Needed: the link between a lead screw's nut and the gantry that it pushes, in a desktop engraver. 400 a year.

- The screw's axis runs 14 mm below the flat underside of a T-slot beam, 28 mm above the desk. The beam is 40 mm long along the screw and has M4 slot nuts in two rows, 20 mm apart, symmetrical about its middle.
- The brass nut faces rearward: flange 22 x 3.5 mm, barrel 10.2 mm across and 10 mm long, screw holes for M3 on a 16 mm circle.
- Ahead of the barrel sit a spring and a half nut, together 14 mm long and up to 14 mm across. They must move freely. The spring, 10.6 mm inside and 12.6 mm outside, bears on the part round the barrel's end with 20 N.
- At the front end of travel a collar on the screw, 14 mm across, comes 4.6 mm inside the part's front face, which lies 2 mm behind the beam's edge.
- Neighbouring blocks start 33 mm either side of the axis.
- Thrust: 150 N both ways.
- The part must be able to settle sideways to the screw before it is tightened.

The nut wants a close seat, while everything ahead of it wants room. So the block has two bores on one axis: 10.3 mm for the barrel over the rear 10 mm, and 16 mm for the 26 mm ahead of that. The wide bore clears spring and half nut and swallows the collar at the end of travel. The step between the bores, level with the barrel's end, is the spring's seat.

The flange bears on the rear face. Two M3 threads, above and below the axis, are 6 mm deep and drilled to 8 mm, so they end inside the 10 mm web.

The body is 44 x 26 x 36 mm: 14 mm above the axis to meet the beam, 12 mm below. Two M4 screws at opposite corners, 30 mm apart across and 20 mm along, reach both slots. Their heads sink 7 mm into the underside. The slot nuts slide, so the block finds the screw's line before it is tightened.

It is milled from aluminium 6061-T6, which holds the M3 threads well at 150 N, then tumbled and anodised.

CAD program (build123d, mm):

```python
"""Nut block. The screw's axis is z, which runs rearward from the front face; y is up, toward the beam."""

from functools import cache
from build123d import *

PITCH = {3: 0.5, 4: 0.7, 5: 0.8, 10: 1.5}
CLEAR = {3: 3.4, 4: 4.5, 5: 5.5}
TAP_RUN = 4  # pitches drilled beyond a blind thread
LEAD_IN = 0.5
Y_AXIS_Z = 28
GANTRY_Z = 42
BLOCK_W, BLOCK_L, BLOCK_UNDER = 44, 36, 12
BLOCK_SEAT = GANTRY_Z - Y_AXIS_Z
BLOCK_SCREWS = ((-15, 8), (15, 28))  # across, along
BLOCK_SINK = (9.5, 7)
NUT_ROOM = 16  # in the nut block, for the half nut and its spring; it also passes over the collar
NUT_BARREL = (10.2, 10)
NUT_CIRCLE = 16
NUT_SEAT, NUT_THREAD = 10.3, 6
LOW = (Align.CENTER, Align.CENTER, Align.MIN)
HIGH = (Align.CENTER, Align.CENTER, Align.MAX)
RIGHT = (0, -1, 0)  # named after the machine's axes; on this part it points down


def facing(at, way, x=None):
    """A place at a point, with its z axis along way."""
    return Location(Plane(at, x_dir=x, z_dir=way))


def nut_holes(count, x=0, y=0):
    """The screws of a T8 flange nut: two on the y axis, then two on the x axis."""
    r = NUT_CIRCLE / 2
    return [(x, y - r), (x, y + r), (x - r, y), (x + r, y)][:count]


def drilled(d, depth):
    return depth + TAP_RUN * PITCH[d]


@cache
def blind_thread(d, depth):
    """The room of a blind tapped hole whose mouth is at the origin; it runs to -z."""
    with BuildPart() as hole:
        Cylinder(d / 2, depth, align=HIGH)
        Cylinder((d - PITCH[d]) / 2, drilled(d, depth), align=HIGH)
    return hole.part


@cache
def seat(d, depth, edge=LEAD_IN, both_ends=False):
    """The room of a bore with a lead-in whose mouth is at the origin; it runs to -z."""
    with BuildPart() as bore:
        Cylinder(d / 2, depth, align=HIGH)
        Cone(d / 2, d / 2 + edge, edge, align=HIGH)
        if both_ends:
            with Locations((0, 0, -depth)):
                Cone(d / 2 + edge, d / 2, edge, align=LOW)
    return bore.part


def block(length):
    """A block along z round the origin, whose seat faces +y."""
    with BuildPart() as body:
        with BuildSketch():
            with Locations((0, -BLOCK_UNDER)):
                Rectangle(BLOCK_W, BLOCK_UNDER + BLOCK_SEAT, align=(Align.CENTER, Align.MIN))
        extrude(amount=length)
        with Locations(*[facing((x, -BLOCK_UNDER, z), RIGHT) for x, z in BLOCK_SCREWS]):
            CounterBoreHole(CLEAR[4] / 2, BLOCK_SINK[0] / 2, BLOCK_SINK[1])
    return body.part


blank, bore, thread = block(BLOCK_L), seat(NUT_SEAT, BLOCK_L), blind_thread(3, NUT_THREAD)
with BuildPart() as body:
    add(blank)
    with Locations((0, 0, BLOCK_L)):
        add(bore, mode=Mode.SUBTRACT)
        with Locations(*nut_holes(2)):
            add(thread, mode=Mode.SUBTRACT)
    Cylinder(NUT_ROOM / 2, BLOCK_L - NUT_BARREL[1], align=LOW, mode=Mode.SUBTRACT)

result = body.part
```
